This soft tube is the engine of a suction pool cleaner: flowing water must snap it shut, and suction round its outside opens it again, about six times a second. It should start below 80 l/min, stand 0.3 bar and pass a 10 mm ball when open. Expect 20 million strokes a season.

Measure from the chamber's mouth, upward. The tube enters from below through a 43.6 mm passage and bears up against the mouth. The neck is 38.8 mm in bore for 13 mm and must be sealed; from 38 mm up the chamber is 49.4 mm, but 46.8 mm between two ribs that run up its wall, at 90° to the marks named below. A rigid pipe's nose starts at 119.5 mm: 28.4 mm at its tip, a 30.1 mm barb 9.8 mm on, then a 28.5 mm groove that rises to 30.6 mm. A clamp ring, 34.6 mm in bore and 5.6 mm wide, goes over the joint. Owners replace the tube by hand and may twist it; two marks beside the mouth show its true position. 30,000 a year plus spares.

The waist decides everything. Open, it is 36.8 × 12.4 mm, or 358 mm², so 80 l/min runs at 3.7 m/s and drops the pressure by 7 kPa. With 60 Shore A TPU and 2 mm walls I estimate closing from 60 l/min. The folds are 2.6 mm thick so they stay round when the flats meet; a small rib along each carries the parting line off the bending surface. Fatigue life is to be tested.

Shut, it spreads to about 47 mm, inside the 49.4 mm chamber. The folds lie in line with the lugs, so with the lugs at the marks it spreads clear of the chamber's two ribs; a quarter turn out, it would have no clearance there.

Below, a 42.8 mm flange, 5 mm thick, bears on the mouth, and three ribs seal in the neck. From flange to socket shoulder it measures 118 mm for a 119.5 mm gap, so it sits stretched by 1.5 mm. In the socket a bead snaps behind the barb, under a groove for the ring. Two lugs on the flange show a twist and give fingers a hold.

CAD program (FreeCAD, mm):

```python
"""Diaphragm. The engine: from about 60 litres a minute the water pulls the waist shut, and the suction round it pulls it open.
Z runs upward from the flange's underside, which sits 5 mm below the chamber's mouth."""

import math
import FreeCAD as App
import Part
from FreeCAD import Vector

NECK_BORE_R = 19.4
DIAPHRAGM_LENGTH, DIAPHRAGM_R, DIAPHRAGM_FLANGE, DIAPHRAGM_WALL = 145, 21.4, 5, 2
WAIST = [(17, 15.5, 15.5, 2), (25, 15.9, 14.3, 2.1), (36, 17, 10.8, 2.3), (48, 18, 7.7, 2.6), (60, 18.4, 6.2, 2.6), (74, 18.4, 6.2, 2.6),
         (90, 17.4, 8.4, 2.5), (106, 15.2, 12, 2.2), (120, 13.2, 13.2, 2)]
FOLD_RIB = 0.5  # the rib along each fold: its crest takes the mould's parting line, and it fades into the wall with no corner
GRIP_LUG = (9, 6)  # width and height of two lugs on the flange: they show a twist, and thumb and finger turn it out
SOCKET_AT, SOCKET_R, SOCKET_BORE_R = 123, 18.4, 14.75
SEAL_RIBS = [(8, 0.4), (11.5, 0.4), (15, 0.25)]  # place and squeeze; the last one leads in
BACK_RIBS, BACK_RIB_PITCH = 5, 5.5
BEAD_R = 13.95
BEAD_WIDTH = 1.5
BEAD_LEAD = 2.5
RING_AT = 133
RING_WIDTH = 6
RING_BORE_R = 17.3
RING_SQUEEZE = 0.1
INNER_R = 15.3


def polar(radius, angle):
    return radius * math.cos(math.radians(angle)), radius * math.sin(math.radians(angle))


def turned(outline):
    """A solid of revolution about Z. Corners are (radius, height)."""
    points = [Vector(r, 0, z) for r, z in outline]
    section = Part.Face(Part.makePolygon(points + points[:1]))
    return section.revolve(Vector(0, 0, 0), Vector(0, 0, 1), 360)


def waist(outside):
    """The diaphragm's flattened middle: the passage, or the passage with its wall and the ribs along its folds."""
    halves = [(z, a + fold, b + DIAPHRAGM_WALL, FOLD_RIB) if outside else (z, a, b, 0) for z, a, b, fold in WAIST]
    wires = []
    for z, a, b, rib in halves:
        points = [Vector(x * a + x ** 9 * rib, y * b, z) for x, y in (polar(1, 30 * k + 15) for k in range(12))]
        curve = Part.BSplineCurve()
        curve.interpolate(Points=points, PeriodicFlag=True, Parameters=[float(k) for k in range(13)])
        wires.append(Part.Wire([curve.toShape()]))
    return Part.makeLoft(wires, True, False, False, 8)


def lug_section(inset, z):
    """The outline of both lugs at one height: a disc cut to the lugs' width."""
    r, y = DIAPHRAGM_R - 0.6 - inset, GRIP_LUG[0] / 2 - inset
    x = math.sqrt(r ** 2 - y ** 2)
    a, b, c, d = Vector(x, -y, z), Vector(x, y, z), Vector(-x, y, z), Vector(-x, -y, z)
    return Part.Wire([Part.Arc(a, Vector(r, 0, z), b).toShape(), Part.LineSegment(b, c).toShape(),
                      Part.Arc(c, Vector(-r, 0, z), d).toShape(), Part.LineSegment(d, a).toShape()])


def diaphragm_passage(beyond=1.0):
    inlet, outlet = WAIST[0], WAIST[-1]
    entry = turned([(0, -GRIP_LUG[1] - beyond), (inlet[1] + 2.3, -GRIP_LUG[1] - beyond), (inlet[1] + 2.3, -GRIP_LUG[1]), (inlet[1] + 2, 0),
                    (inlet[1] + 0.4, 2.5), (inlet[1] + 0.2, inlet[0]), (0, inlet[0])])
    socket = turned([(0, outlet[0]), (outlet[1] + 0.2, outlet[0]), (outlet[1] + 0.2, SOCKET_AT), (SOCKET_BORE_R, SOCKET_AT),
                     (SOCKET_BORE_R, RING_AT), (BEAD_R, RING_AT), (BEAD_R, RING_AT + BEAD_WIDTH), (SOCKET_BORE_R, RING_AT + BEAD_WIDTH + BEAD_LEAD),
                     (SOCKET_BORE_R, DIAPHRAGM_LENGTH - 2), (INNER_R + 0.7, DIAPHRAGM_LENGTH), (INNER_R + 0.7, DIAPHRAGM_LENGTH + beyond), (0, DIAPHRAGM_LENGTH + beyond)])
    return entry.multiFuse([waist(outside=False), socket]).removeSplitter()


def diaphragm_blank():
    inlet, outlet = WAIST[0], WAIST[-1]
    cuff, groove = NECK_BORE_R - 1.1, RING_BORE_R + RING_SQUEEZE
    # lugs
    lugs = Part.makeLoft([lug_section(0, 0), lug_section(GRIP_LUG[1] * math.tan(math.radians(2)), -GRIP_LUG[1])], True, True)
    ribs = [p for z, more in SEAL_RIBS for p in ((cuff, z - 1.2), (NECK_BORE_R + more, z - 0.3), (NECK_BORE_R + more, z + 0.3), (cuff, z + 1.2))]
    flange = turned([(0, 0), (DIAPHRAGM_R, 0), (DIAPHRAGM_R, DIAPHRAGM_FLANGE), (cuff, DIAPHRAGM_FLANGE), *ribs, (cuff, inlet[0]), (0, inlet[0])])
    rim = [e for e in flange.Edges if e.BoundBox.ZMax < 0.01 and isinstance(e.Curve, Part.Circle)]
    flange = flange.makeFillet(0.5, rim)
    socket = turned([(0, outlet[0]), (outlet[1] + 3, outlet[0]), (SOCKET_R - 0.8, SOCKET_AT), (SOCKET_R - 0.8, RING_AT - 3), (SOCKET_R, RING_AT - 2), (SOCKET_R, RING_AT), (groove, RING_AT),
                     (groove, RING_AT + RING_WIDTH), (SOCKET_R, RING_AT + RING_WIDTH), (SOCKET_R, RING_AT + RING_WIDTH + 2), (SOCKET_R - 1, DIAPHRAGM_LENGTH), (0, DIAPHRAGM_LENGTH)])
    blank = flange.multiFuse([lugs, waist(outside=True), socket]).removeSplitter()
    back_ribs = []
    for k in range(BACK_RIBS):  # ribs that keep the outlet end from folding
        x = (k - (BACK_RIBS - 1) / 2) * BACK_RIB_PITCH
        top = math.sqrt((SOCKET_R - 1.5) ** 2 - x ** 2)
        outline = [(-6, WAIST[-3][0] - 8), (6, WAIST[-3][0] - 8), (top, WAIST[-2][0] - 5), (top, SOCKET_AT), (-top, SOCKET_AT), (-top, WAIST[-2][0] - 5)]
        points = [Vector(x - DIAPHRAGM_WALL / 2, y, z) for y, z in outline]
        back_ribs.append(Part.Face(Part.makePolygon(points + points[:1])).extrude(Vector(DIAPHRAGM_WALL, 0, 0)))
    return blank.multiFuse(back_ribs).removeSplitter()


diaphragm = diaphragm_blank().cut(diaphragm_passage()).removeSplitter()

result = diaphragm
Part.show(result)
```
